A bright cap hides the screw on each propeller of a toy quadcopter and spins with it at up to 5,600 rpm; the user pulls it off by hand to change a propeller. Taking the hub's top face, 6.6 mm in diameter, as z = 0, an octagonal spigot measures 4 mm over its corners and 2.2 high, and the screw's head sits on it, 3.2 mm wide up to z = 3.0 and narrowing to z = 3.6. The shop makes 400,000 a year and wants a metallic look at toy cost.

The metallic look settles the material: ABS takes a thin chrome coat well, and a moulded cap weighs far less than a turned one. It is a rounded cone, 6.8 mm across at the foot to cover the hub, and 6.8 high.

It holds by friction alone. The bore is 3.9 mm, so it bites only on the spigot's eight corners, 0.05 mm deep each. That is enough for a light, balanced cap and still lets fingers pull it off. A small chamfer at the mouth guides it on.

Above the spigot the hollow narrows in steps that clear the screw's head, and goes on to 1.2 mm below the tip. This keeps the walls thin enough that the glossy surface doesn't sink. The mould parts at the rim and is fed at that edge, against the hub, where the mark hardly shows.

The part in build123d (millimetres):

```python
"""Spinner."""

from build123d import *

SPIGOT_R, SPIGOT_H, SPIGOT_CRUSH = 2, 2.2, 0.1  # an octagon whose corners the spinner crushes
SPINNER_R, SPINNER_H = 3.4, 6.8

bore = SPIGOT_R - SPIGOT_CRUSH / 2
with BuildPart() as spinner:
    with BuildSketch(Plane.XZ):
        with BuildLine():
            Spline((SPINNER_R, 0), (2.55, 3.6), (0.8, SPINNER_H - 0.4), tangents=((-0.03, 1), (-0.66, 0.75)))
            TangentArc((0, SPINNER_H), (0.8, SPINNER_H - 0.4), tangent=(1, 0))
            Polyline((0, SPINNER_H), (0, SPINNER_H - 1.2), (0.6, SPINNER_H - 1.6), (1.45, 3.7), (1.78, 3), (bore, SPIGOT_H), (bore, 0.2), (bore + 0.2, 0), (SPINNER_R, 0))
        make_face()
    revolve(axis=Axis.Z)

result = spinner.part
```
